A balanced wooden arm must turn with almost no friction, although the M6 bolt that holds it is tightened hard. This piece goes between bolt and arm. The arm is 19 mm thick and has a flanged plastic bush pressed into each face, of 8 mm nominal bore, with a 1 mm flange outside. The seats squeeze the bores by up to 0.1 mm. Steel washers, 18 mm across with 6.4 mm holes, lie at either end, and the bolt clamps them with about 1 kN. Damp and paint can thicken the arm by almost half a millimetre. A hooked fish loads the pivot with about 90 N, mostly near the arm's back. The stand works outdoors at -20 °C, without oil; 150 are made a year.

If the bolt clamps a tube that is longer than the arm, the arm stays free however hard it is tightened. Arm and flanges measure 19 + 2 = 21 mm. The tube is 21.8 mm long, so 0.8 mm of end play remains when dry and some 0.3 mm when the arm has swollen.

It is turned and drilled from brass bar, which runs dry against plastic and doesn't rust. The outside is 7.85 mm, which still turns in a bush squeezed from 8 to 7.9 mm. The bore is 6.2 mm, a close clearance on the M6 bolt.

The wall is 0.8 mm thick. The outer edges are broken by 0.3 mm, which helps the tube into the bushes and leaves end rings of 7.25 by 6.2 mm. The washers' holes are a little wider, so 7.25 by 6.4 mm bears, or 9.1 mm². Under 1 kN that carries 110 MPa, which drawn brass stands. Even if one bush, 7.5 mm long, takes all of the fish's 90 N, the pressure is only 90/(7.5 x 7.85) = 1.5 MPa.

The part in OpenSCAD (millimetres):

```openscad
// Pivot tube. The pivot bolt clamps it, so the arm's bushes keep their end play.

$fn = 96;
eps = 0.01;

EDGE = 0.3;
ARM_T = 19;
BUSH_T = 1;
JOURNAL_D = 7.85;  // runs free in the bushes once the seats have closed them
TUBE_D = JOURNAL_D;
TUBE_BORE = 6.2;
END_PLAY = 0.8;  // the play is room for the arm to swell outdoors
TUBE_L = ARM_T + 2 * BUSH_T + END_PLAY;

// Cylinder standing on z = 0, chamfered at both ends
module chamfered_cylinder(d, h, c) {
    rotate_extrude()
        polygon([
            [0, 0],
            [d / 2 - c, 0],
            [d / 2, c],
            [d / 2, h - c],
            [d / 2 - c, h],
            [0, h]
        ]);
}

difference() {
    chamfered_cylinder(TUBE_D, TUBE_L, EDGE);
    translate([0, 0, -eps])
        cylinder(d = TUBE_BORE, h = TUBE_L + 2 * eps);
}
```
